Design the back half of a 53 mm white robot ball; one side action allowed. Origin at its centre, y back, z up; underside flat at z −20.5.

- Front half, at y 0: lip radius 24.6 to 25.5, 1.5 high, above z −14; screw bosses at x ±21.3, z −3.5, standing up to y 1.6, for 1.7 x 6 screws.
- Base: radius 16.3; tongue to 17.3, z −18.7 to −17.4; 3 mm radius lobes round (±13.2, 10.5), with 3.5 mm barbs up to z −15.6.
- Sockets, mouths at y 21: USB-C 8.94 x 3.26, centre z −13.6, plug 12.35 x 6.5; card 14 x 1.8, from z −10.4. Board edge y 19.8, underside z −12.
- Switch lever 2 x 1.5, travel 2, 42 degrees toward +x, z −8.2, tip radius 25.
- Key at y 8.5: stem 5, flange 6.6, seat z 22.4; board 9.6 x 6.4 x 1, top z 20.9; on it a switch 1.8 high, with a 1.5 mm plunger.
- Microphone boot 6 x 3, z 12.5.

Crown 100 N, key 30 N. Yearly: 30,000.

Nearly every opening faces back, so the ABS shell is injection moulded with its draw along y. Only the key's hole points up, and one pin forms it, 5.3 mm across.

The sockets open into a bay 16.4 mm wide, flared by 15 degrees and open below, which clears the plug and lets a finger reach the card. Two small ledges stand 0.2 mm under the port board's edge and catch it when a plug is levered down.

The lever's slot sits in a fingertip scoop. One end of the slot runs along y, so the shell can close with the switch in either position.

Two rails carry the key's board, since the 30 N ends there. Their side walls are 1 mm thick and the ledges below 1.2 mm. The screws sit in 3.7 mm wells with 1.5 mm floors. The microphone's socket is bored 5.7 mm, to squeeze the 6 mm boot, and opens through a 1.2 mm port. Notches take the base's lobes and the barbs.

The model, in CadQuery:

```python
"""Rear shell."""

import math
import cadquery as cq

BALL_R = 26.5
UNDER = 20.5  # rim of the flattened underside, below the centre
UNDER_EDGE = 0.5
WALL = 2
INNER_R = BALL_R - WALL
DRAFT, RIB_DRAFT = 1, 0.6
PLAY = 0.1  # a side, between moulded pieces
LEAD_IN = 0.3
LIP_H, LIP_T = 1.5, 0.9  # locating lip
LIP_R = INNER_R + PLAY + LIP_T
LIP_END = -14  # the lip stops above the base
CLEAR_D = 2
WELL_D = 3.7
SHELL_SCREWS = [(-21.3, -3.5), (21.3, -3.5)]  # x, z
BOSS_MEET, WELL_FLOOR = LIP_H + PLAY, 1.5
RIB_T, BOSS_WALL = 1.2, 1
FEET = [(0, -9.5), (-13.2, 10.5), (13.2, 10.5)]
BARB_D = 3.5
BARB_L = 1.8
BASE_R = 16.3
LOBE_R = 3
TONGUE_Z = -18.7
TONGUE_H = 1.3
TONGUE_L = 1
TONGUE_SLOPE = 0.2
GROOVE_LIP = 1
RIM_TOP = TONGUE_Z + TONGUE_H
PORT_TOP = -10.4
PORT_T = 1.6
PORT_UNDER = PORT_TOP - PORT_T
LEDGE_X = 6.3
LEDGE_Y = 17.8
LEDGE_H = 2
BAY_W, BAY_H, BAY_Z, BAY_Y, BAY_T, BAY_CORNER, BAY_FLARE = 16.4, 12, -12.4, 21, 1, 1.6, 15  # clears a 12.35 x 6.5 USB-C plug, and is open below for a finger
USB_H = 3.26
USB_OPENING = (9.4, 3.7)
CARD_SOCKET = (14, 14.5, 1.8)
SLIDER_ANGLE, LEVER_H = 42, 2.2  # the slider stands to one side of the bay
SWITCH_R, SWITCH_BODY, LEVER, SWITCH_TRAVEL = 18.8, (8.6, 4.5, 4.4), (2, 4, 1.5), 2
LEVER_Z, LEVER_TIP, LEVER_PLAY = PORT_TOP + LEVER_H, SWITCH_R + SWITCH_BODY[1] / 2 + LEVER[1], 0.5
SCOOP, SCOOP_R, SCOOP_FLARE = (8.4, 4), 25.4, 50
BUTTON_Y = 8.5
CAP_SEAT = 22.4
CAP_D = 5
CAP_PLAY = 0.15
CAP_FREE = 0.2
FLANGE_D = 6.6
FLANGE_T = 0.9
TACT_H = 1.8
PLUNGER_D = 1.5
TACT_TRAVEL = 0.5
CAP_TRAVEL = CAP_FREE + TACT_TRAVEL - PLAY  # then the flange lands on the board
KEY_BOARD = (9.6, 6.4)
KEY_BOARD_T = 1
KEY_BOARD_TOP = CAP_SEAT - FLANGE_T - CAP_TRAVEL
RAIL_FRONT, RAIL_GAP = 4.8, FLANGE_D + 4 * PLAY
MIC_Z = 12.5
MIC_FLOOR = 20.2
MIC_PORT_D = 1.2
BOOT_D = 6
BOOT_L = 3
BOOT_GRIP = 0.3
TURN, TILT = math.radians(SLIDER_ANGLE), math.asin(LEVER_Z / SCOOP_R)
SCOOP_OUT = cq.Vector(math.sin(TURN) * math.cos(TILT), math.cos(TURN) * math.cos(TILT), math.sin(TILT))
SCOOP_PLANE = cq.Plane(origin=SCOOP_OUT * SCOOP_R, xDir=(-math.cos(TURN), math.sin(TURN), 0), normal=SCOOP_OUT)


def behind(level, z=0, x=0):
    """A workplane parallel to the seam, seen from behind."""
    return cq.Workplane(cq.Plane(origin=(x, level, z), xDir=(-1, 0, 0), normal=(0, 1, 0)))


def below(z):
    """A block that takes away all below this height."""
    return cq.Workplane("XY", origin=(0, 0, z)).rect(3 * BALL_R, 3 * BALL_R).extrude(-BALL_R)


def sphere(radius):
    return cq.Workplane("XZ").sphere(radius)


def turned(*profile, plane="XZ", origin=(0, 0, 0)):
    """A solid of revolution about the plane's y axis, from (radius, height) corners."""
    return cq.Workplane(plane, origin=origin).polyline(list(profile)).close().revolve(360, (0, 0, 0), (0, 1, 0))


def rounded(width, height, corner):
    outline = cq.Sketch().rect(width, height)
    return outline.vertices().fillet(corner) if corner else outline


def flared(workplane, width, height, length, angle, corner=0):
    """A block that widens by the angle on every side along its length."""
    grow = abs(length) * math.tan(math.radians(angle))
    start = rounded(width, height, corner)
    end = rounded(width + 2 * grow, height + 2 * grow, corner + grow if corner else 0)
    return workplane.placeSketch(start, end.moved(cq.Location(cq.Vector(0, 0, length)))).loft()


def ball():
    """The outer skin."""
    return sphere(BALL_R).cut(below(-UNDER)).faces("<Z").edges().fillet(UNDER_EDGE)


def room():
    """The hollow of the ball, with the base's opening and groove."""
    bore, low, high = BASE_R + PLAY, TONGUE_Z - 2 * PLAY, RIM_TOP
    shelf = high + GROOVE_LIP
    return (
        sphere(INNER_R)
        .cut(turned((0, -BALL_R), (BALL_R, -BALL_R), (BALL_R, shelf + 2), (bore, shelf), (0, shelf)))
        .union(turned((0, -BALL_R), (bore, -BALL_R), (bore, low), (bore + TONGUE_L, low + TONGUE_SLOPE), (bore + TONGUE_L, high - TONGUE_SLOPE),
                      (bore, high), (bore, shelf), (0, shelf)))
    )


def lobes(roof, radius, front, front_x, length):
    """The base's two lobes. They widen toward the front, so the rear shell slides over them."""
    x, y = FEET[-1]
    return (
        cq.Workplane(roof)
        .moveTo(x - radius, front)
        .lineTo(front_x, front)
        .lineTo(x + radius, y)
        .threePointArc((x, y + radius), (x - radius, y))
        .close()
        .extrude(length)
        .mirror("YZ", union=True)
    )


def lobe_notches():
    """Room for the lobes, which bear on the shell's shelf, and for the barbs of their feet."""
    x, y = FEET[-1]
    lean = math.radians(RIB_DRAFT)
    channel, slope = BARB_D / 2 + 2 * PLAY, math.tan(lean)
    roof = cq.Plane(origin=(0, 0, RIM_TOP + (y + LOBE_R) * slope), xDir=(1, 0, 0), normal=(0, math.sin(lean), math.cos(lean)))
    notches = lobes(roof, LOBE_R + PLAY, 0, BASE_R + PLAY, -BALL_R / 4)
    return notches.union(lobes(roof, channel, -1, x + channel + (y + 1) * slope, BARB_L + PLAY))


def button_rails():
    """Seat for the cap's flange, and under it two rails for the key board."""
    low = KEY_BOARD_TOP - KEY_BOARD_T - RIB_T
    rails = flared(behind(RAIL_FRONT, low + BALL_R / 4), KEY_BOARD[0] + 2 * (PLAY + BOSS_WALL), BALL_R / 2, BALL_R / 2, RIB_DRAFT)
    return rails.cut(flared(behind(RAIL_FRONT, CAP_SEAT - BALL_R / 4), RAIL_GAP, BALL_R / 2, BALL_R / 2, -RIB_DRAFT))


def button_ways():
    """Room for the flange and the plunger, and the key board's grooves with their lead-in."""
    width, depth = KEY_BOARD
    low, flange_end, board_end = KEY_BOARD_TOP - KEY_BOARD_T, BUTTON_Y + RAIL_GAP / 2, BUTTON_Y + depth / 2
    flange_h, plunger_h, groove_h = CAP_SEAT - low - KEY_BOARD_T / 2, TACT_H + 2 * PLAY, KEY_BOARD_T + PLAY
    ways = flared(behind(flange_end, CAP_SEAT - flange_h / 2), RAIL_GAP, flange_h, RAIL_FRONT - flange_end, RIB_DRAFT)
    ways = ways.union(flared(behind(BUTTON_Y, KEY_BOARD_TOP + plunger_h / 2), PLUNGER_D + 4 * PLAY, plunger_h, RAIL_FRONT - BUTTON_Y, RIB_DRAFT))
    for level, taper in ((board_end, RIB_DRAFT), (RAIL_FRONT + 2 * LEAD_IN, 30)):
        ways = ways.union(flared(behind(level, low + groove_h / 2), width + 2 * PLAY, groove_h, RAIL_FRONT - level, taper))
    return ways


def bay(level, margin):
    return flared(behind(level, BAY_Z), BAY_W + 2 * margin, BAY_H + 2 * margin, BALL_R - level, BAY_FLARE, BAY_CORNER + margin)


def rear_fittings():
    fittings = bay(BAY_Y - BAY_T, BAY_T)  # wall behind the port bay
    boss_d, boss_l = WELL_D + 2 * BOSS_WALL, BALL_R * 0.7
    grow = 2 * boss_l * math.tan(math.radians(DRAFT))
    for x, z in SHELL_SCREWS:  # deep screw wells, joined fully to the wall
        fittings = fittings.union(
            behind(BOSS_MEET, z, x + math.copysign(3, x))
            .slot2D(6 + boss_d, boss_d)
            .workplane(offset=boss_l)
            .slot2D(6 + boss_d + grow, boss_d + grow)
            .loft()
        )
    socket_r = BOOT_D / 2 + BOSS_WALL
    fittings = fittings.union(turned((0, 0), (socket_r, 0), (socket_r + 8 * math.tan(math.radians(DRAFT)), 8), (0, 8),
                                     plane="XY", origin=(0, MIC_FLOOR - BOOT_L, MIC_Z)))
    top = PORT_UNDER - 2 * PLAY
    for x in (-LEDGE_X, LEDGE_X):  # ledges with a ramp catch the port board's edge when a plug is levered down
        fittings = fittings.union(
            cq.Workplane("YZ", origin=(x, 0, 0))
            .polyline([(LEDGE_Y, top - LEDGE_H), (BAY_Y, top - LEDGE_H - 0.1), (BAY_Y, top), (LEDGE_Y + 0.8, top), (LEDGE_Y, top - 0.5)])
            .close()
            .extrude(RIB_T / 2, both=True)
        )
    return fittings.union(button_rails()).intersect(sphere(BALL_R - 0.6))


def rear_openings():
    """All that opens straight to the back: port bay, USB-C and card sockets, microphone port, screw wells."""
    width, _, height = CARD_SOCKET
    usb = behind(BAY_Y, PORT_UNDER - USB_H / 2).placeSketch(rounded(*USB_OPENING, 1.4)).extrude(-BAY_T - 2.5)
    card = behind(BAY_Y, PORT_TOP + height / 2).placeSketch(rounded(width + 4 * PLAY, height + 4 * PLAY, 0.3)).extrude(-BAY_T - 2.5)
    microphone = turned((0, 0), (MIC_PORT_D / 2, 0), (MIC_PORT_D / 2 + 0.1, 6), (0, 6), plane="XY", origin=(0, MIC_FLOOR, MIC_Z))
    openings = bay(BAY_Y, 0).union(usb).union(card).union(microphone)
    for x, z in SHELL_SCREWS:
        openings = openings.union(
            turned((0, 0), (CLEAR_D / 2, 0), (CLEAR_D / 2 + PLAY, WELL_FLOOR), (WELL_D / 2, WELL_FLOOR), (WELL_D / 2 + 0.3, 20), (0, 20),
                   plane="XY", origin=(x, BOSS_MEET, z))
        )
    return openings


def button_hole(length):
    radius = CAP_D / 2 + CAP_PLAY
    return turned((0, 0), (radius, 0), (radius + length * math.tan(math.radians(DRAFT)), length), (0, length), origin=(0, BUTTON_Y, CAP_SEAT))


def slider_scoop():
    return flared(cq.Workplane(SCOOP_PLANE), *SCOOP, 1.5, SCOOP_FLARE, 1.5)


def slider_slot():
    """Its off end runs the way the shell closes, so the shell goes on wherever the lever stands."""
    half = (LEVER[0] + SWITCH_TRAVEL) / 2

    def turn(x, y):
        return x * math.cos(TURN) + y * math.sin(TURN), y * math.cos(TURN) - x * math.sin(TURN)

    inner, outer = (turn(-half - LEVER_PLAY, r) for r in (SWITCH_R, LEVER_TIP))
    off_x, off_y = turn(half, LEVER_TIP)
    off_x += LEVER_PLAY
    front = turn(half, SWITCH_R)[1]
    return (
        cq.Workplane("XY", origin=(0, 0, LEVER_Z))
        .polyline([inner, (off_x + (off_y - front) * math.tan(math.radians(DRAFT)), front), (off_x, off_y), outer])
        .close()
        .extrude(LEVER[2] / 2 + LEVER_PLAY, both=True)
        .cut(cq.Workplane(SCOOP_PLANE).rect(BALL_R, BALL_R).extrude(BALL_R))
    )


rebate = behind(0).circle(LIP_R + PLAY).extrude(BOSS_MEET).cut(below(LIP_END - 0.2))
front_half = cq.Workplane("XZ").rect(3 * BALL_R, 3 * BALL_R).extrude(2 * BALL_R)
shell = ball().cut(room()).cut(front_half).cut(rebate).union(rear_fittings())
for opening in (rear_openings(), lobe_notches(), button_ways(), button_hole(BALL_R - CAP_SEAT), slider_scoop(), slider_slot()):
    shell = shell.cut(opening)
bore = (BOOT_D - BOOT_GRIP) / 2
shell = shell.cut(turned((0, 0), (0, -BOOT_L), (bore + LEAD_IN, -BOOT_L), (bore, LEAD_IN - BOOT_L), (bore, 0),
                         plane="XY", origin=(0, MIC_FLOOR, MIC_Z)))

result = shell
```
